- Turns one cylinder of a robot arm joint from an idler inside it.
- Datum: the face on the clamp ring, z = 0.
- Idler: 19 teeth, module 0.7, 20°, unshifted, hardened steel. Its axis is 24.5 mm from the ring's; its teeth span z = -0.5 to 7.5, tapered over the top 0.8 mm.
- Cylinder: 76 mm flange face at z = 3, then a 67.4 mm bore that this part must centre in. A bearing ring in that bore begins at z = 8 and must be shut in.
- Clamping: six M2 screws pass through on a 71 mm circle from 30°. A 2 mm dowel at 45°, held in this part, stands 1.5 mm out of each face.
- A fixed 59 mm wall passes inside.
- Assembly: slides over the idler blind, z = 0 face first.
- Load: 12 N m peak, both ways, 24° a second, greased. The cylinder has about 0.2 mm of diametral play.
- Quantity: 32 a year. Low mass wanted.

The idler's centre distance fixes the pitch radius: 24.5 + 6.65 = 31.15 mm, so 89 teeth of module 0.7. At 12 N m they carry 385 N. Over 5.9 mm of full contact, with a form factor of 0.5, that is about 190 MPa, which allows 7075-T6 and saves mass against steel. Hard anodising protects the flanks against the steel idler.

I turn the blank from tube and broach the teeth. They are 7.5 mm wide, running from the 3 mm flange on into the skirt. The 67.3 mm skirt centres the gear in the cylinder and ends at 8 mm, where it shuts in the bearing ring. Beyond the teeth its bore opens to 64.8 mm, clear of their 64.1 mm roots.

The tooth spaces are widened by 0.12 mm, to cover the cylinder's play and the coating. A 0.8 mm conical lead-in on the z = 0 end helps the teeth find the idler. Slots between the screws lighten the flange.

CAD program (build123d, mm):

```python
"""Ring gear."""

import math
from typing import NamedTuple
from build123d import *

class Teeth(NamedTuple):
    module: float
    count: int
    shift: float = 0

    @property
    def pitch_r(self):
        return self.module * self.count / 2

    @property
    def tip_r(self):
        return self.pitch_r + self.module * (self.shift + 1)

    @property
    def root_r(self):
        return self.pitch_r + self.module * (self.shift - 1.25)


PLAY = 0.1
EDGE = 0.3
DOWEL = (2, 6)  # ISO 8734, m6, tight in H7; one clocks the rings of each cylinder
LUG_T = 4
THRUST_T = 4
FLANGE_D = 76
CLAMP_T = 5
RING_GEAR_T = 3
SLOT_SPANS = ((68, 15), (97, 46), (157, 46), (217, 46), (277, 46), (337, 46))  # start and sweep of the slots that lighten the covered faces, between the screws
RING_GEAR_SLOT = (2.5, RING_GEAR_T)
RING_SCREW_COUNT = 6
RING_SCREW_PCD = 71
RING_SCREW_AT = 30
RING_DOWEL_AT = 45
SMALL_HOLE_D = 2.2
SEAT_D = 67.4
SEAT_DEPTH = 8.5
RADIAL_W = 3.5
RING = Teeth(0.7, 89)
PRESSURE_ANGLE = 20
BACKLASH = 0.04
RING_BACKLASH = 0.12  # outlasts the cylinder's radial play and the anodising
ROOT_SPREAD = 0.3  # share of the tooth space that the feet of the teeth take
RING_BORE = 61.2
RING_ROOT_D = 64.1
RING_W = 7.5  # the teeth run on in a skirt, which centres the ring gear in its cylinder
RING_RIM_BORE = 64.8
TOOTH_LEAD = 0.8  # on the ends that meet when a cylinder is put on


def polar(radius, angle):
    return (radius * math.cos(math.radians(angle)), radius * math.sin(math.radians(angle)))


CLAMP_Z = LUG_T + THRUST_T
RING_GEAR_Z = CLAMP_Z + CLAMP_T
CYLINDER_Z = RING_GEAR_Z + RING_GEAR_T
RADIAL_Z = CYLINDER_Z + SEAT_DEPTH - RADIAL_W
RING_GEAR_L = RADIAL_Z - RING_GEAR_Z
RING_SCREW_XY = [polar(RING_SCREW_PCD / 2, RING_SCREW_AT + 360 / RING_SCREW_COUNT * k) for k in range(RING_SCREW_COUNT)]
RING_DOWEL_XY = polar(RING_SCREW_PCD / 2, RING_DOWEL_AT)
UP = (Align.CENTER, Align.CENTER, Align.MIN)


def rims(part, diameter, z):
    """The circular edges of that diameter at that height."""
    return [e for e in part.edges().filter_by(GeomType.CIRCLE) if abs(2 * e.radius - diameter) < 0.01 and abs(e.arc_center.Z - z) < 0.01]


def tooth_half_angle(teeth, backlash, radius):
    """Half the angle that an involute tooth covers at a radius."""
    pressure = math.radians(PRESSURE_ANGLE)
    roll = math.acos(min(1, teeth.pitch_r * math.cos(pressure) / radius))
    at_pitch = (math.pi / 2 + 2 * teeth.shift * math.tan(pressure)) / teeth.count - backlash / (2 * teeth.pitch_r)
    return math.degrees(at_pitch + math.tan(pressure) - pressure - math.tan(roll) + roll)


def gear_sketch(teeth, backlash=BACKLASH, radii=None):
    """An involute gear with a tooth on +x."""
    root_r, tip_r = radii or (teeth.root_r, teeth.tip_r)
    foot_r = max(root_r, teeth.pitch_r * math.cos(math.radians(PRESSURE_ANGLE)))
    flank = [(r, tooth_half_angle(teeth, backlash, r)) for r in (foot_r, (foot_r + tip_r) / 2, tip_r)]
    foot, step = flank[0][1], 360 / teeth.count
    root = foot + ROOT_SPREAD * (step / 2 - foot) * (foot_r > root_r)
    with BuildSketch() as gear:
        with BuildLine():
            for k in range(teeth.count):
                for side in (-1, 1):
                    ThreePointArc(*[polar(r, k * step + side * half) for r, half in flank])
                    if foot_r > root_r:
                        Line(polar(root_r, k * step + side * root), polar(foot_r, k * step + side * foot))
                CenterArc((0, 0), tip_r, k * step - flank[2][1], 2 * flank[2][1])
                CenterArc((0, 0), root_r, k * step + root, step - 2 * root)
        make_face()
    return gear.sketch


def ring_teeth_sketch():
    """The opening of the ring gear, with a tooth space on +x."""
    return gear_sketch(RING, -RING_BACKLASH, (RING_BORE / 2, RING_ROOT_D / 2))


def arc_slots_sketch(radius, spans, width):
    with BuildSketch() as slots:
        for start, sweep in spans:
            SlotArc(CenterArc((0, 0), radius, start, sweep, mode=Mode.PRIVATE), width)
    return slots.sketch


def ring_slots_sketch(width):
    return arc_slots_sketch(RING_SCREW_PCD / 2, SLOT_SPANS, width)


with BuildPart() as gear:
    Cylinder(FLANGE_D / 2, RING_GEAR_T, align=UP)
    Cylinder((SEAT_D - PLAY) / 2, RING_GEAR_L, align=UP)
    chamfer(rims(gear, SEAT_D - PLAY, RING_GEAR_L), EDGE)
    with Locations((0, 0, RING_W)):
        Cylinder(RING_RIM_BORE / 2, RING_GEAR_L, align=UP, mode=Mode.SUBTRACT)
    with Locations(*RING_SCREW_XY):
        Hole(SMALL_HOLE_D / 2)
    with Locations(RING_DOWEL_XY):
        Hole(DOWEL[0] / 2)
    extrude(ring_slots_sketch(RING_GEAR_SLOT[0]), amount=RING_GEAR_SLOT[1], dir=(0, 0, 1), mode=Mode.SUBTRACT)
    extrude(ring_teeth_sketch(), amount=RING_W, dir=(0, 0, 1), mode=Mode.SUBTRACT)
    Cone(RING_RIM_BORE / 2, RING_BORE / 2 - PLAY, TOOTH_LEAD, align=UP, mode=Mode.SUBTRACT)

result = gear.part
```
